- Purpose: passes a lifting screw's pull from its lock nut into a thrust bearing, and keeps that bearing central.
- Datum: bearing's outer face, 3.5 inside the mouth of a pocket of 42.5.
- Screw: 20 in diameter, threaded M20 x 1 from 1 outside the datum outward.
- Bearing: 25 x 42 x 11. From the datum inward come the turning washer, 3 thick with a bore of 25; the rollers, 5; and the fixed washer, 3, with a bore of 26. The rollers' middle circle is 33.5.
- Lock nut: outside 35, pressing from the pocket's mouth side.
- Load: 43 kN at worst, when a scissor starts a load lying off centre; two turns a second.
- Four per vehicle, 1,200 a year.

Between a 20 mm screw and a 25 mm bearing bore there is a gap that something must fill, or the bearing could sit off centre. A flanged sleeve fills it and gives the nut a face to press on.

The spigot is 24.96 in diameter and 8 long. It carries the turning washer and the roller cage, and ends where the fixed washer begins, so it doesn't rub there. The flange is 3 thick and 41.5 across: it backs nearly the whole washer, turns free in the 42.5 pocket, and stays inside its mouth.

The load runs almost straight through, since the rollers' circle lies under the nut. On the ring from 25 to 35 that is 43 kN / 471 mm² = 91 MPa, easy for C45. Turned and reamed from bar, the bore and spigot run true to each other. A 0.3 chamfer helps the spigot into the bearing.

CAD program (CadQuery, mm):

```python
"""Thrust seat."""

import cadquery as cq

RUN = 0.04
SCREW_JOURNAL = 20
THRUST = (25, 42, 11, 3)
SEAT_D = 41.5
SEAT_FLANGE = 3
SEAT_L = 8


def turned(*points):
    """A solid of revolution about z from (diameter, z) corners."""
    return (
        cq.Workplane("XZ")
        .polyline([(d / 2, z) for d, z in points])
        .close()
        .revolve(360, (0, 0), (0, 1))
    )


spigot = THRUST[0] - RUN
seat = turned(
    (SCREW_JOURNAL, -SEAT_L),
    (spigot - 0.6, -SEAT_L),
    (spigot, 0.3 - SEAT_L),
    (spigot, 0),
    (SEAT_D, 0),
    (SEAT_D, SEAT_FLANGE),
    (SCREW_JOURNAL, SEAT_FLANGE),
)

result = seat
```
